- A lift-off cover panel on a machine frame is held by one cam lock. This part is what the cam grips behind.
- It spans two posts whose facing sides are 1230 mm apart, and is welded shut against them.
- Measured inward from the panel's outer face: the panel's folded edges end at 20 mm, and the cam's gripping face lies at 40 mm.
- The lock sits 331 mm from the left post in one place of use and 988 mm in the other.
- In the second place, the posts' outer faces also lie at 20 mm, and their corners are rounded to 7.5 mm.
- In the first place, two 6 mm locating pins with 16 mm flanges also stand on the front face, 21.5 and 640.5 mm from the left post.
- Load: 200 N outward pull, taken at mid-span.
- Indoors, painted after welding. 24 a year.

Between the panel's edge at 20 mm and the cam at 40 mm there is exactly 20 mm to fill, which sets the depth. A 20 mm square tube does it with one stock section and gives the pins a face to stand on. Between its 3 mm corners the flat is 14 mm wide, so the 16 mm flanges overhang it by 1 mm above and below, where they stand less than 0.2 mm clear.

The material is S235 with a 2 mm wall, sawn to 1230 mm. A pull of 200 N at mid-span gives 61.5 N·m with free ends. Over a section modulus of about 0.72 cm³ that is 85 MPa, well below the 235 MPa yield, and the welded ends lower it further.

Both ends are welded shut against the posts, so air would be trapped during welding and paint curing. A 4 mm hole through one wall, 60 mm from an end, lets it out.

In the second place of use the square-sawn ends miss the posts' rounded corners: over the outer 7.5 mm of the bar's depth a gap opens from nothing to 7.5 mm. A plain seam would leave the ends open there, so the weld fills this wedge, built up from the post's side, before the bar is painted. At the inner face of the bar's 2 mm outer wall the gap is only 2.4 mm, and there the weld bridges it first. The bar itself stays square-sawn, because in the first place of use its ends meet the posts' flat sides.

The part in FreeCAD (millimetres):

```python
"""Long lock bar.

It runs along z from the left post at z = 0, with its middle line on the z axis. +y is up, so the vent faces down; the pins' face is at -x.
"""

import FreeCAD as App
import Part
from FreeCAD import Vector

FRAME_X = (-775, 1305)
TUBE = 50
POST_X = (FRAME_X[0] + TUBE / 2, 0, FRAME_X[1] - TUBE / 2)
CHAMBER_BAY = (POST_X[1] + TUBE / 2, POST_X[2] - TUBE / 2)
BAR = 20
BAR_WALL = 2
VENT, VENT_AT = 4, 60  # in each tube that is welded shut


def size(span):
    return span[1] - span[0]


def pad(w, h, r, length):
    """Extrudes a rectangle with rounded corners."""
    block = Part.makeBox(w, h, length, Vector(-w / 2, -h / 2, 0))
    corners = [e for e in block.Edges if e.BoundBox.ZLength > length / 2]
    return block.makeFillet(r, corners)


def box_tube(w, h, wall, length):
    """Along z from 0."""
    outer = pad(w, h, 1.5 * wall, length)
    inner = pad(w - 2 * wall, h - 2 * wall, 0.5 * wall, length)
    return outer.cut(inner)


blank = box_tube(BAR, BAR, BAR_WALL, size(CHAMBER_BAY))  # sawn square; at the posts' rounded corners the weld fills the wedge
side = Vector(0, -1, 0)

vent = Part.makeCylinder(VENT / 2, TUBE, Vector(0, 0, VENT_AT), side)

result = blank.cut(vent)
Part.show(result)
```
